Job: a dark panel that closes the opening at the foot of the cart's front bumper and holds two lamps. The bumper meets knocks and shoes.

Datum: the centre of the bumper skin's lower edge. The skin's inside is a bow of radius 598.8. Its opening starts at the lower edge, where it is 367 wide, and narrows to about 300 at z 57. Above it, sensor nuts reach down to z 73 at x ±66 and ±198. Each lamp's lens is a dome 56 wide, from z 25 to z 54, centred on x ±132 and facing square to the bow. It has straight sides 5 high, then an arc, and a flange behind, which is bonded to the panel's back. The panel must look dark beside a white skin. Quantity: 100 a year.

This panel restores the edge that the opening takes out of the bumper, so I make it of 2 mm DC01, cut by laser and rolled to fit the skin's inner radius of 598.8 mm. It can then be stitch-welded to the skin from behind, with no screws to show. It is coated dark with the skin masked.

It is 400 mm wide and 69 high. That laps the skin by 12 mm above the opening and about 18, along the skin, at each lower end, enough for the welds, and stays 4 mm below the sensors' nuts. Its lower edge runs level with the skin's.

Two domed windows follow the lenses with 0.3 mm of play all round. They are cut square to the bow at x ±132, so that each lens enters straight from behind.

CAD program (FreeCAD, mm):

```python
"""Insert. The dark panel behind the opening in the bumper's skin.

The front is toward -y. The datum, the centre of the skin's lower edge, lies at (0, -445, 0).
"""

import FreeCAD as App
import Part
from FreeCAD import Vector
import math

NOSE = -445
CLEARANCE = 25
SKIN = 1.2
BOW_R = 600
TRIM = 2  # the panel's thickness
INSERT_TOP = 82
LOW_LAMP_X, LOW_LAMP_Z, LOW_LAMP_W, LOW_LAMP_H, LOW_LAMP_EYE = 132, 50, 56, 29, 11
UP = Vector(0, 0, 1)
SIDES = (-1, 1)


def on_bow(x, z):
    """A place on the bowed skin."""
    turn = App.Placement(Vector(0, NOSE + BOW_R, 0), App.Rotation(UP, math.degrees(math.asin(x / BOW_R))))
    return turn * App.Placement(Vector(0, -BOW_R, z), App.Rotation(Vector(1, 0, 0), 90))


def low_lamp_outline(grow=0.0):
    """A lamp's dome, about a point 11 above the lens's lower edge."""
    half, low = LOW_LAMP_W / 2 + grow, -LOW_LAMP_EYE - grow
    r = 3
    d = r * (1 - math.sqrt(0.5))
    edges = [
        Part.LineSegment(Vector(-half, low + 5, 0), Vector(-half, low + r, 0)),
        Part.Arc(Vector(-half, low + r, 0), Vector(-half + d, low + d, 0), Vector(-half + r, low, 0)),
        Part.LineSegment(Vector(-half + r, low, 0), Vector(half - r, low, 0)),
        Part.Arc(Vector(half - r, low, 0), Vector(half - d, low + d, 0), Vector(half, low + r, 0)),
        Part.LineSegment(Vector(half, low + r, 0), Vector(half, low + 5, 0)),
        Part.Arc(Vector(half, low + 5, 0), Vector(0, LOW_LAMP_H - LOW_LAMP_EYE + grow, 0), Vector(-half, low + 5, 0)),
    ]
    return Part.Face(Part.Wire([e.toShape() for e in edges]))


def bowed(inset, low, high, half_angle):
    """A piece of trim that follows the bow, its face that far inside the skin's."""
    outer = BOW_R - inset
    inner = outer - TRIM
    centre = Vector(0, NOSE + BOW_R, 0)
    corners = [Vector(inner, 0, low), Vector(inner, 0, high), Vector(outer, 0, high), Vector(outer, 0, low)]
    section = Part.Face(Part.makePolygon(corners + corners[:1]))
    start = App.Placement(centre, App.Rotation(UP, -90 - half_angle))
    return section.transformed(start.toMatrix()).revolve(centre, UP, 2 * half_angle)


part = bowed(SKIN, 0, INSERT_TOP + 12 - CLEARANCE, 19.5)
for s in SIDES:
    lamp = low_lamp_outline(0.3).translated(Vector(0, 0, -10)).extrude(Vector(0, 0, 20))
    place = on_bow(s * LOW_LAMP_X, LOW_LAMP_Z + LOW_LAMP_EYE - CLEARANCE)
    part = part.cut(lamp.transformed(place.toMatrix()))

result = part
Part.show(result)
```
